We need the fixed pin on which one roller of a mecanum wheel turns. It stands between two parallel sheet tabs, each 3 mm thick with a 2.7 mm hole, and must hold them 41.5 mm apart, because nine such pins are all that ties the wheel's two side plates together at the rim. A nylon sleeve, 40.8 mm long with a 5.2 mm bore, runs on it dry and must neither bind nor be clamped. The wheel puts up to about 60 N on one roller. There are 36 in a robot and 3,600 in a year.

This pin is bearing surface, spacer and tie in one. Free-cutting C360 brass suits all three: drawn bar is smooth enough for nylon to run on as it comes, and it taps cleanly. Each piece is sawn from 4.9 mm bar, then faced, drilled and tapped from each end in a collet, so the diameter is never machined.

The faced length of 41.5 mm sets the gap between the tabs and leaves the sleeve 0.7 mm of end play. The diameter leaves it 0.3 mm in the bore. Each end has an M2.5 thread 7 mm deep in a hole drilled to 9.5 mm. An 8 mm screw through a 3 mm tab uses 5 mm of it and can't bottom.

Taken as simply supported with 60 N in the middle, the pin sees 60 x 41.5/4 = 620 N mm, or 54 MPa in the solid 4.9 mm section. The ends have 0.3 mm chamfers.

The model, in CadQuery:

```python
"""Roller axle. Tapped at both ends; it sets the distance between the tabs."""

import cadquery as cq

TAP_DRILL = {2.5: 2.05, 3: 2.5, 4: 3.3}
PIN_D, PIN_L, PIN_THREAD, PIN_DRILL = 4.9, 41.5, 7, 9.5  # roller axle


def tapped_hole(d, thread, depth):
    """A blind tapped hole, with the tap drill's point."""
    core = TAP_DRILL[d]
    return (
        cq.Workplane("XZ")
        .polyline([
            (0, 0),
            (d / 2, 0),
            (d / 2, -thread),
            (core / 2, -thread),
            (core / 2, -depth),
            (0, -depth - 0.3 * core),
        ])
        .close()
        .revolve(360, (0, 0), (0, 1))
    )


hole = tapped_hole(2.5, PIN_THREAD, PIN_DRILL).translate((0, 0, PIN_L / 2))

axle = (
    cq.Workplane("XY")
    .circle(PIN_D / 2)
    .extrude(PIN_L / 2, both=True)
    .faces("<Z or >Z")
    .edges()
    .chamfer(0.3)
    .cut(hole)
    .cut(hole.mirror("XY"))
)

result = axle
```
